The right front corner of a machine frame needs an upright 1475 mm long that carries up to 2.2 kN, holds the end of a middle rail and bears the keeper for the front panel's latch. Plates close both ends, each with four M6 screws on a 62 mm square; the 45 mm middle rail butts against the left face with an M8 thread in its end, 737.5 mm above the post's foot and 52.5 mm behind its front face; the keeper sits on the same face with two M4 screws, 24 mm apart vertically, centred 1094 mm up and 45 mm behind the front. The post stands indoors within an 80 mm square, 30 are needed a year, and its cross-section will also serve the frame's other three corners, 177 m a year in all.

With 177 m a year of one section, an extrusion of its own in aluminium 6063-T6 can replace machined end fittings: a screw port in each corner is simply tapped M6, 16 mm deep, at both ends. The sides are 2.5 mm thick and the section has about 1190 mm², so 2200/1190 gives under 2 MPa. The middle rail's screw has to be tightened from inside the hollow. Its 9 mm hole is therefore in the left wall, and a 16 mm hole opposite lets the 13 mm screw head and the key through. The keeper's M4 screws would find only 2.5/0.7 = 3.6 turns in the wall, and nobody can hold a nut behind it. Two 6 mm holes take blind rivet nuts instead. All cross holes are drilled after sawing to length.

CAD program (build123d, mm):

```python
"""Latch post. The right front post, which carries the keeper. The origin is the middle of its axis; it is drawn upside down: z points down, x to the left and y to the rear."""

from build123d import *

X = Vector(1, 0, 0)
Y = Vector(0, 1, 0)
Z = Vector(0, 0, 1)
SIDES = (-1, 1)
CLEAR = {3: 3.4, 4: 4.5, 5: 5.5, 6: 6.6, 8: 9}
RIVET_NUT = (6, 10)
FRAME_TOP = 1575
CASTOR_H = 88
CASTOR_PLATE = 12
BASE_Z = CASTOR_H + CASTOR_PLATE
POST, POST_R = 80, 10
POST_WALL, POST_HOLLOW, POST_PORTS, POST_PORT, POST_THREAD, POST_ACCESS = 2.5, 51, 62, 5, 16, 16
MID_AXIS = (BASE_Z + FRAME_TOP) / 2
MID_INSET = 12.5  # middle rails behind the posts' axes
LEVER_AT = (371, 1194)
KEEPER_SCREWS = (45, 24)


def spot(at, way=Z, across=None):
    """A place whose z lies along way and whose x lies along across."""
    way = Vector(way)
    return Location(Plane(Vector(at), x_dir=across if across is not None else Y if abs(way.X) > 0.9 else X, z_dir=way))


def corners_of(size, at=(0, 0, 0), way=Z):
    return [(spot(at, way) * Pos(s * size[0] / 2, t * size[1] / 2)).position for s in SIDES for t in SIDES]


def pair_of(apart, at, along):
    return [Vector(at) + along * (s * apart / 2) for s in SIDES]


def boss(d, at, way, long, mode=Mode.ADD):
    with Locations(*[spot(p, way) for p in (at if isinstance(at, list) else [at])]):
        Cylinder(d / 2, long, align=(Align.CENTER, Align.CENTER, Align.MIN), mode=mode)


def holes(d, at, way, deep):
    boss(d, at, way, deep, Mode.SUBTRACT)


POST_SCREWS = corners_of((POST_PORTS, POST_PORTS))


def post_section():
    with BuildSketch() as s:
        RectangleRounded(POST, POST, POST_R)
        for turn in (0, 90):  # the hollow leaves a screw port in each corner
            RectangleRounded(POST - 2 * POST_WALL, POST_HOLLOW, 2, rotation=turn, mode=Mode.SUBTRACT)
        with Locations(*POST_SCREWS):
            Circle(POST_PORT / 2, mode=Mode.SUBTRACT)
    return s.sketch


def post():
    long = FRAME_TOP - BASE_Z
    with BuildPart() as p:
        extrude(post_section(), long / 2, both=True)
        for s in SIDES:
            holes(6, [q + Z * (s * long / 2) for q in POST_SCREWS], Z * -s, POST_THREAD)
        holes(CLEAR[8], (0, MID_INSET, 0), X, POST)  # the middle rail's screw, and the way to it
        holes(POST_ACCESS, (0, MID_INSET, 0), -X, POST)
    return p.part


with BuildPart() as p:
    add(post())
    holes(RIVET_NUT[0], pair_of(KEEPER_SCREWS[1], (0, KEEPER_SCREWS[0] - POST / 2, MID_AXIS - LEVER_AT[1]), Z), X, POST)

result = p.part
```
